A robot's forearm has an opening in its side, through which a fitter plugs in the motor inside. Close it, and let the motor's two leads out. Dimensions are from the opening's centre.

- Opening: 152 × 80 mm. Round it, a 2 mm foam gasket lies in a recess 164 × 92 mm and 1.5 deep.
- Flat pad: 200 × 104 mm, corners 18 mm, M6 threads at ±88, ±36.
- The leads come down outside at 36 mm towards the elbow. Their plugs, up to 30 mm across, are already fitted and go through one at a time.
- A split cable frame, 52 × 74 mm, then seals both leads; it has two M4 screws 58 mm apart, across the arm.
- No loose nuts inside the arm.
- Oak dust, 55 °C.
- 1,000 a year.

Plugs that are already on their leads need a hole larger than the leads, so the cover has a 36 mm square window in line with them, and the split frame closes it afterwards. Two M4 clinch nuts, pressed into the sheet 11 mm from the window's edges, take the frame's screws, so no nut can fall into the arm.

The gasket stands 0.5 mm proud and is squeezed by a quarter. Sheet 3 mm thick spans the 176 mm between screws and gives the clinch nuts enough depth. I use 5052-H32, which is soft enough for them and doesn't rust where the paint is scratched.

The outline follows the pad, so no edge stands out to catch a hose. It is one flat laser-cut blank; only the nuts' holes are drilled to size in a jig, and then it is powder-coated.

The model, in build123d:

```python
"""Hatch cover."""

import math
from typing import NamedTuple
from build123d import *

CUT = Mode.SUBTRACT
PITCH = {3: 0.5, 4: 0.7, 5: 0.8, 6: 1, 8: 1.25, 10: 1.5, 12: 1.75, 16: 2, 20: 2.5, 24: 3}


def top(z, x=0, y=0):
    return Plane((x, y, z), (1, 0, 0), (0, 0, 1))


def grid(xs, ys):
    return [(x, y) for x in xs for y in ys]


def oblong(x0, x1, y0, y1, radius=0):
    return [(x0, y0, radius), (x1, y0, radius), (x1, y1, radius), (x0, y1, radius)]


def square(size, radius=0):
    return oblong(-size / 2, size / 2, -size / 2, size / 2, radius)


def outline(corners):
    """A closed wire through corners (x, y) or (x, y, radius)."""
    points, path = [Vector(c[0], c[1]) for c in corners], []
    for k, (corner, point) in enumerate(zip(corners, points)):
        radius = corner[2] if len(corner) > 2 else 0
        back, on = (points[k - 1] - point).normalized(), (points[(k + 1) % len(points)] - point).normalized()
        half = math.radians(back.get_angle(on)) / 2
        leg = radius / math.tan(half)
        path.append([point + back * leg, point + (back + on).normalized() * radius * (1 / math.sin(half) - 1), point + on * leg] if radius else [point])
    sides = []
    for here, following in zip(path, path[1:] + path[:1]):
        if len(here) == 3:
            sides.append(Edge.make_three_point_arc(*here))
        if (following[0] - here[-1]).length > 1e-6:
            sides.append(Edge.make_line(here[-1], following[0]))
    return Wire(sides)


def prism(plane, corners, start, end, mode=Mode.ADD):
    """Extrudes an outline between two heights over a plane."""
    extrude(plane.offset(start) * Face(outline(corners)), end - start, dir=plane.z_dir, mode=mode)


class Holes(NamedTuple):
    """Like holes in one face. tap: the thread's depth; sink: a counterbore's diameter and depth; clear: how far above the face the cut begins."""

    plane: Plane
    spots: list
    d: float
    depth: float
    tap: float = 0
    sink: tuple = ()
    clear: float = 0
    ream: bool = False
    fine: float = 0

    @property
    def pitch(self):
        return self.fine or PITCH[self.d]

    @property
    def core(self):
        return round(self.d - self.pitch + 0.01, 1) if self.tap else self.d

    @property
    def seat(self):
        return self.sink[1] if self.sink else 0

    def places(self):
        """Where the screws' heads bear."""
        return [self.plane.location * Pos(x, y, -self.seat) for x, y in self.spots]

    def threads(self):
        return [{"male": False, "d": self.d, "pitch": self.pitch, "from": at.position, "to": (at * Pos(0, 0, self.seat - self.tap)).position} for at in self.places()]


def drill(*patterns):
    tools = []
    for holes in patterns:
        steps = ([holes.sink] if holes.sink else []) + ([(holes.d, holes.tap)] if holes.tap else []) + [(holes.core, holes.depth)]
        profile, level = [(0, holes.clear)], holes.clear
        for d, depth in steps:
            if -depth < level:
                profile += [(d / 2, level), (d / 2, -depth)]
                level = -depth
        tool = Solid.revolve(Plane.XZ * Face(outline(profile + [(0, level)])), 360, Axis.Z)
        tools += [holes.plane.location * Pos(*spot) * tool for spot in holes.spots]
    add(tools, mode=CUT)


HATCH_SPOTS = grid([-88, 88], [-36, 36])
CLINCH = {4: (5.4, 7.9, 2), 6: (8.7, 11, 4)}  # self-clinching nuts: hole, body, height
LID_T = 3
HATCH_COVER, HATCH_HOLES = oblong(-100, 100, -52, 52, 18), Holes(top(LID_T), HATCH_SPOTS, 6.6, LID_T)
FRAME_AT = top(LID_T, -36)
FRAME_WINDOW = square(36, 4)
FRAME_FIXING = Holes(FRAME_AT, grid([0], [-29, 29]), CLINCH[4][0], LID_T)

with BuildPart() as cover:
    prism(Plane.XY, HATCH_COVER, 0, LID_T)
    prism(FRAME_AT, FRAME_WINDOW, -LID_T, 0, CUT)
    drill(HATCH_HOLES, FRAME_FIXING)

result = cover.part
```
